This is the visible body of a small desk robot with a screen for eyes. Sizes in mm: y runs back from the face, z up from the desk, x from the middle.

- Soft rounded triangle, at most 50 wide, 45 high, 35 deep; no joint in front or on the flanks.
- Pane 25 x 14 x 1 on 0.1 tape, centred at z 16.1. Show a 16.3 x 8.2 picture; hide the border of the 21.7 x 10.9 lit area.
- Display module 24.7 x 27, centred at z 18.1, glass front at y 3.1, back at y 5.95.
- A carrier seats at y 5.95, with 2 mm screws at x ±16, z 14.8 reaching 4.2 deep. It holds a board 36 wide at z 9.4, ending at y 28.75.
- A 3.2 thick rear cover sits flush; inside, it is cut back to y 29 for the board's edge and, 4 wide, under the ridge. Its 2 mm screws, at x ±15.4, z 20, reach 6.8 past it.
- A sounder inside must be heard.
- 100 N on crown or face.
- 300 a year, eight colours.

At 300 a year a mould wouldn't pay, so I print it in PLA, with a spool for each of the eight colours, face down and open to the rear. The front round of 4.5 mm loses its first 0.2 mm to the flat face, so the first layers don't overhang too far.

Walls are 2 mm and the face 2.4 mm. Round the display the face thickens to a 5.95 mm collar, which stiffens it, seats the carrier and gives its screws depth. The well is 26.4 x 28.4 mm, 0.7 mm or more clear of the module. At its upper corners the wall thins to 1.7 mm, and to 1.1 mm where the well's floor meets the front round.

The window is 17 x 9 mm, just larger than the picture. Behind its 1 mm lip, a pocket of 25.6 x 14.6 mm centres the pane.

Two 5 mm ribs take the cover's screws in 1.6 mm pilots, and two smaller ones under the crown seat its top. All run lengthwise from the collar, so they print without support. A 1.8 mm hole at the rear of the ridge lets the sound out, and a groove 0.12 mm deep gathers the layer starts.

CAD program (FreeCAD, mm):

```python
"""Shell."""

import math
import FreeCAD as App
import Part
from FreeCAD import Vector

WIDTH, HEIGHT, DEPTH = 45, 39.5, 30.4
CORNER_R, CROWN_R = 11.5, 18
NOSE_R, NOSE_CUT = 4.5, 0.2  # the front round, and how much of it the flat face cuts off
BASE_HALF = WIDTH / 2 - CORNER_R
CROWN_Z = HEIGHT - CROWN_R
FLANK_R = (WIDTH / 2 + CROWN_R) / 2 + (CROWN_Z - CORNER_R) ** 2 / (WIDTH - 2 * CROWN_R)
CROWN_ANGLE = math.degrees(math.atan2(CROWN_Z - CORNER_R, FLANK_R - WIDTH / 2))  # where flank and crown meet
WINDOW_W, WINDOW_H, WINDOW_R, WINDOW_Z = 17, 9, 1.5, 16.1
WINDOW_LIP, WINDOW_EDGE = 1, 0.2
SOUND_HOLE_D, SOUND_HOLE_Y = 1.8, DEPTH - 2.3
SEAM_W, SEAM_DEPTH = 0.8, 0.12  # the fine groove along the ridge
WALL, THIN_WALL, FACE_T = 2, 1.4, 2.4
LEAD_IN = 0.4
SCREW_L = 8
PILOT_D = 1.6
PILOT_DEPTH = 7.6
BOSS_D = 5
TIP_ROOM = 0.6
COVER_SCREW_X, COVER_SCREW_Z = 15.4, 20
COVER_SCREWS = [(side * COVER_SCREW_X, COVER_SCREW_Z) for side in (-1, 1)]
COVER_H = 3.2
CROWN_RIB_W, CROWN_RIB_H, CROWN_RIB_ANGLE = 2, 1.8, 30  # seats for the cover's top, each side of the ridge
SEAT_Y = DEPTH - COVER_H
PANE_W, PANE_H, PANE_R, PANE_T, POCKET_GAP = 25, 14, 2, 1, 0.3
TAPE_T = 0.1
GASKET_T = 1.5
GASKET_SQUEEZE = 0.5
PANE_Y = WINDOW_LIP + TAPE_T
GLASS_Y = PANE_Y + PANE_T + GASKET_T - GASKET_SQUEEZE
OLED_H = 27
OLED_T = 1.2
OLED_TOP = 11.5
OLED_GLASS_T = 1.65
OLED_BOARD_Y, OLED_MIDDLE_Z = GLASS_Y + OLED_GLASS_T, WINDOW_Z - OLED_TOP + OLED_H / 2
CARRIER_Y = OLED_BOARD_Y + OLED_T
WELL_W, WELL_H, WELL_R, PAD_T = 26.4, 28.4, 1.5, 3.8
CARRIER_SCREW_X, CARRIER_SCREW_Z = 16, 14.8
CARRIER_SCREWS = [(side * CARRIER_SCREW_X, CARRIER_SCREW_Z) for side in (-1, 1)]
COLLAR_PILOT_DEPTH = SCREW_L - PAD_T + TIP_ROOM


def center_arc(x, y, z, radius, start, sweep):
    """An arc about (x, z) in the plane parallel to the face at y."""
    angles = [math.radians(start + sweep * part) for part in (0, 0.5, 1)]
    points = [Vector(x + radius * math.cos(a), y, z + radius * math.sin(a)) for a in angles]
    return Part.Arc(*points).toShape()


def outline(y, inset=0.0):
    """The body's section at y, moved inward by inset."""
    return Part.Face(Part.Wire([
        Part.makeLine(Vector(-BASE_HALF, y, inset), Vector(BASE_HALF, y, inset)),
        center_arc(BASE_HALF, y, CORNER_R, CORNER_R - inset, -90, 90),
        center_arc(WIDTH / 2 - FLANK_R, y, CORNER_R, FLANK_R - inset, 0, CROWN_ANGLE),
        center_arc(0, y, CROWN_Z, CROWN_R - inset, CROWN_ANGLE, 180 - 2 * CROWN_ANGLE),
        center_arc(FLANK_R - WIDTH / 2, y, CORNER_R, FLANK_R - inset, 180 - CROWN_ANGLE, CROWN_ANGLE),
        center_arc(-BASE_HALF, y, CORNER_R, CORNER_R - inset, 180, 90),
    ]))


def screw_rib(width):
    """The right one of the two ribs that take the cover's screws, running out through the flank."""
    x, z = COVER_SCREWS[1]
    low, high = z - width / 2, z + width / 2
    inner_low, inner_high = Vector(x, CARRIER_Y, low), Vector(x, CARRIER_Y, high)
    outer_low, outer_high = Vector(WIDTH / 2, CARRIER_Y, low), Vector(WIDTH / 2, CARRIER_Y, high)
    section = Part.Wire([
        Part.Arc(inner_high, Vector(x - width / 2, CARRIER_Y, z), inner_low).toShape(),
        Part.makeLine(inner_low, outer_low),
        Part.makeLine(outer_low, outer_high),
        Part.makeLine(outer_high, inner_high),
    ])
    return Part.Face(section).extrude(Vector(0, SEAT_Y - CARRIER_Y, 0))


def crown_rib():
    """The right one of the two ribs under the crown, running out through the wall."""
    rib = Part.makeBox(CROWN_RIB_H + WALL, SEAT_Y - CARRIER_Y, CROWN_RIB_W,
                       Vector(CROWN_R - WALL - CROWN_RIB_H, CARRIER_Y, -CROWN_RIB_W / 2))
    rib.rotate(Vector(0, 0, 0), Vector(0, -1, 0), 90 - CROWN_RIB_ANGLE)
    rib.translate(Vector(0, 0, CROWN_Z))
    return rib


def round_pane(margin):
    """Width, height and corner radius of an outline that stands off the pane by margin."""
    return PANE_W + 2 * margin, PANE_H + 2 * margin, PANE_R + margin


def rounded_block(width, height, radius, z, front, rear):
    """A block from front to rear, centred at height z, with its four long corners rounded."""
    block = Part.makeBox(width, rear - front, height, Vector(-width / 2, front, z - height / 2))
    corners = [e for e in block.Edges if e.BoundBox.XLength < 0.01 and e.BoundBox.ZLength < 0.01]
    return block.makeFillet(radius, corners)


def pilot_hole(x, y, z, depth):
    """A screw's pilot hole with its lead-in, going to the front from y."""
    start, to_front = Vector(x, y, z), Vector(0, -1, 0)
    hole = Part.makeCylinder(PILOT_D / 2, depth, start, to_front)
    return hole.fuse(Part.makeCone(PILOT_D / 2 + LEAD_IN, PILOT_D / 2, LEAD_IN, start, to_front))


def opening_edges(shape, y):
    """The edges round the opening in the flat face at y."""
    face = [f for f in shape.Faces if f.BoundBox.YLength < 0.05 and abs(f.CenterOfMass.y - y) < 0.01][0]
    return [e for w in face.Wires if not w.isSame(face.OuterWire) for e in w.Edges]


# Body with its front round and flat face
shell = outline(-NOSE_CUT).extrude(Vector(0, DEPTH + NOSE_CUT, 0))
shell = shell.makeFillet(NOSE_R, [e for e in shell.Edges if e.BoundBox.YMax < -NOSE_CUT / 2])
shell = shell.cut(Part.makeBox(2 * WIDTH, NOSE_R, 2 * HEIGHT, Vector(-WIDTH, -NOSE_R, -HEIGHT / 2)))

# Seam over the front round and along the ridge, in which each layer starts and ends
nose_y = NOSE_R - NOSE_CUT
seam = Part.Face(Part.makePolygon([
    Vector(0, nose_y, HEIGHT - SEAM_DEPTH),
    Vector(SEAM_W, nose_y, HEIGHT + SEAM_DEPTH),
    Vector(-SEAM_W, nose_y, HEIGHT + SEAM_DEPTH),
    Vector(0, nose_y, HEIGHT - SEAM_DEPTH),
]))
ridge = seam.extrude(Vector(0, DEPTH - nose_y, 0))
nose = seam.revolve(Vector(0, nose_y, HEIGHT - NOSE_R), Vector(1, 0, 0), 90)
shell = shell.cut([ridge, nose]).removeSplitter()

# Room inside, open to the rear
shell = shell.cut(outline(CARRIER_Y, WALL).extrude(Vector(0, DEPTH, 0))).removeSplitter()
shell = shell.makeChamfer(LEAD_IN, opening_edges(shell, DEPTH))

# Ribs that guide the carrier, seat the cover and take its screws
rib_length = SEAT_Y - CARRIER_Y
carrier_room = Part.makeBox(WELL_W, rib_length, 2 * HEIGHT, Vector(-WELL_W / 2, CARRIER_Y, -HEIGHT))
rib_limit = outline(CARRIER_Y, THIN_WALL).extrude(Vector(0, rib_length, 0))
ribs = [rib.common(rib_limit) for rib in (screw_rib(BOSS_D).cut(carrier_room), crown_rib())]
ribs += [rib.mirror(Vector(0, 0, 0), Vector(1, 0, 0)) for rib in ribs]
shell = shell.fuse(ribs).removeSplitter()
shell = shell.cut([pilot_hole(x, SEAT_Y, z, PILOT_DEPTH) for x, z in COVER_SCREWS])

# Well for the display. The collar round it stiffens the face, seats the carrier and takes its screws
shell = shell.cut(rounded_block(WELL_W, WELL_H, WELL_R, OLED_MIDDLE_Z, FACE_T, CARRIER_Y)).removeSplitter()
shell = shell.cut([pilot_hole(x, CARRIER_Y, z, COLLAR_PILOT_DEPTH) for x, z in CARRIER_SCREWS])

# Window
shell = shell.cut(rounded_block(WINDOW_W, WINDOW_H, WINDOW_R, WINDOW_Z, 0, FACE_T)).removeSplitter()
shell = shell.makeChamfer(WINDOW_EDGE, opening_edges(shell, 0))

# Seat for the pane
shell = shell.cut(rounded_block(*round_pane(POCKET_GAP), WINDOW_Z, WINDOW_LIP, FACE_T)).removeSplitter()
shell = shell.makeChamfer(POCKET_GAP, opening_edges(shell, FACE_T))

# Hole in the ridge
shell = shell.cut(Part.makeCylinder(SOUND_HOLE_D / 2, 2 * WALL, Vector(0, SOUND_HOLE_Y, HEIGHT), Vector(0, 0, -1)))

result = shell.removeSplitter()
Part.show(result)
```
